An industrial robot arm must show its identification data at the front of its cast base, where an electrician can read them.

- Seat: a flat, upright pad, 58 mm wide between its rounded edges.
- Two M3 threads, 6 mm deep, lie on the pad's centre line, 90 mm apart, one above the other.
- Room, measured from the midpoint between the threads: 54 mm down to a ledge, 74 mm up to the pad's rounded top.
- No load beyond handling; hands and cleaning rags pass over it.
- Splashes, dust and weld spatter.
- The robot gets its top coat with the plate in place.
- 200 a year.

The plate carries no load, so thin sheet is enough: 5052 aluminium, 1.52 mm thick, which doesn't rust where the paint is scratched. It is laser-cut, so 200 a year need no tool, then tumbled to take the sharp edges off for passing hands, and painted.

It measures 48 × 102 mm. That leaves 5 mm of pad on each side, and 3 mm below it to the ledge. The two 3.4 mm holes are 90 mm apart on the centre line, 6 mm from the ends, so the whole middle stays free for the data. The corners are rounded to R3.

A painted blank would show no data. After painting, they are laser-engraved through the paint into the aluminium, where rags don't wipe them off, within 40 × 80 mm between the screw heads. The robot's top coat would hide them, so a masking film of that size is stuck over the field before the plate is fitted, and peeled off after the coat.

An M3 × 6 button-head screw passes the sheet and still has about 4.5 mm in the thread, without reaching the bottom of the hole.

The part in FreeCAD (millimetres):

```python
"""Rating plate."""

import FreeCAD as App
import Part
from FreeCAD import Vector

M3_CLEAR = 3.4

RATING_W = 48
RATING_H = 102
RATING_T = 1.52
RATING_HOLES = [(0, -45), (0, 45)]


def square(w, h, r, t):
    """A plate centred on the origin in x and y, with rounded corners."""
    box = Part.makeBox(w, h, t, Vector(-w / 2, -h / 2, 0))
    upright = [e for e in box.Edges if e.BoundBox.ZLength > t / 2]
    return box.makeFillet(r, upright)


def screw_holes(places, clear, depth):
    """Clearance holes."""
    return [Part.makeCylinder(clear / 2, depth + 2, Vector(x, y, -1)) for x, y in places]


# Once painted, it is laser-engraved with the data within 40 x 80 between the screw heads; a film masks that field during the robot's top coat
def make_rating_plate():
    plate = square(RATING_W, RATING_H, 3, RATING_T)
    return plate.cut(screw_holes(RATING_HOLES, M3_CLEAR, RATING_T))


result = make_rating_plate()
Part.show(result)
```
